Between the neck of each handle and the hub of a thrown toy sits a visible trim ring, which must also keep the joint free of play. The hub offers a flat at 46.4 mm from its centre. On four of the six handles this flat falls away at 0.6° to both sides of the hub's own seam, by 0.2 mm at 19 mm out, where a pad 8 mm wide on each side brings it back to 46.4 mm. The neck's shoulder faces it at 49.3 mm, 38 mm across and sloping 2° toward the hub inside that, with a 33 mm pilot below that has two flats, 30.4 mm apart at their middle and falling away at 0.6° to both sides. Lugs on the neck pull shoulder and flat together. A 450 N push across the ball, 50.6 mm above the flat, presses one side of the ring with 650 to 1,000 N, depending on its direction. The neck is made in two halves whose seam, square to those flats, shows on the outside; the ring should carry that line on. Volume is 300,000 a year.

The ring has to fill a 2.9 mm gap tightly, although mouldings vary by hundredths. A flat, solid washer would be either loose or too stiff to close. This one works like a disc spring: its underside is relieved by 0.34 mm inside 19 mm radius, so the hub bears on its outer edge (on the four drafted flats only at the seam and the pads), while the sloping shoulder of the neck bears on its inner edge. Each contact is 0.04 mm tight, and the ring twists slightly to take that up.

Silver ABS is moulded in its final colour. The outside is 42.2 mm across, with a 0.74 mm upright edge and a crown of 2.8 mm radius up to the neck. Two flats in the 33.3 mm bore, 30.6 mm apart, set its angle on the neck to within 1.5° each way. Two fine grooves, 0.4 mm wide and 0.25 mm deep, carry on the neck's seam. The play in the flats can put them 0.5 mm beside it, more than their own width, so the ring must be turned by hand until they line up when the handle is fitted. Core and cavity part at the underside, without slides.

CAD program (CadQuery, mm):

```python
"""Collar. The neck presses on its inner edge and the hub on its outer one: it twists a little, and like a disc spring keeps the arm's lugs tight."""

from math import hypot, radians, sqrt, tan
import cadquery as cq

SLOPE = 2  # degrees, on round flanges and ledges that lie along the pull
FIT = 0.15  # play a side between mouldings
PILOT_FIT = 0.1  # the same, where one locates the other
CRUSH = 0.04  # how tight each face is that holds an arm or a ball without play
FAR = 60  # beyond every wall
SEAT = 46.4  # the flats under the collars
NECK_ROWS = [(19, 49.3), (17.4, 55), (16.3, 60), (16, 64.5), (16.4, 68.5), (17.2, 71.9)]  # radius, height
NECK_FOOT = NECK_ROWS[0][1]
LUG_R = 16.5
COLLAR_FLAT = 15.2
COLLAR_R, COLLAR_EDGE, COLLAR_ROUND = 21.1, 0.7, 2.8
COLLAR_SEAM, COLLAR_SEAM_DEPTH = 0.4, 0.25  # the neck's seam runs on across the collar as a groove
COLLAR_RELIEF_R, COLLAR_RELIEF = 19, 0.3  # it seats on its outer edge, and hides the hub's gate


def slope(run, angle=SLOPE):
    return abs(run) * tan(radians(angle))


bore, foot_r = LUG_R + FIT, NECK_ROWS[0][0]
seat, shoulder = SEAT - CRUSH, NECK_FOOT - slope(foot_r - bore) + CRUSH

# the crown's arc, from the outer edge up to the neck
x0, z0 = COLLAR_R - 0.02, SEAT + COLLAR_EDGE
x1, z1 = foot_r + 0.2, NECK_FOOT - CRUSH
chord = hypot(x1 - x0, z1 - z0)
out_x, out_z = (z1 - z0) / chord, (x0 - x1) / chord
rise = sqrt(COLLAR_ROUND**2 - (chord / 2) ** 2)
crown_x, crown_z = (x0 + x1) / 2 - rise * out_x, (z0 + z1) / 2 - rise * out_z

collar = (
    cq.Workplane("XZ")
    .moveTo(x0, z0)
    .threePointArc((crown_x + COLLAR_ROUND * out_x, crown_z + COLLAR_ROUND * out_z), (x1, z1))
    .lineTo(bore + 0.05, shoulder)
    .lineTo(bore, SEAT + COLLAR_RELIEF)
    .lineTo(COLLAR_RELIEF_R - COLLAR_RELIEF, SEAT + COLLAR_RELIEF)
    .lineTo(COLLAR_RELIEF_R, seat)
    .lineTo(COLLAR_R, seat)
    .close()
    .revolve(360, (0, 0, 0), (0, 1, 0))
)

flats = (  # flats in the bore
    cq.Workplane("XY", origin=(0, 0, SEAT + COLLAR_RELIEF))
    .circle(bore + 0.5)
    .extrude(NECK_FOOT - SEAT - COLLAR_RELIEF - 0.2)
    .cut(cq.Workplane("XY").box(FAR, 2 * (COLLAR_FLAT + PILOT_FIT), 4 * FAR))
)

seam = (
    cq.Workplane("XY", origin=(0, 0, SEAT))
    .box(COLLAR_SEAM, FAR, FAR / 4)
    .cut(
        cq.Workplane("XZ")
        .moveTo(crown_x, crown_z)
        .circle(COLLAR_ROUND - COLLAR_SEAM_DEPTH)
        .revolve(360, (0, 0, 0), (0, 1, 0))
    )
    .cut(cq.Workplane("XY").circle(foot_r).extrude(FAR, both=True))
)

result = collar.union(flats).cut(seam)
```
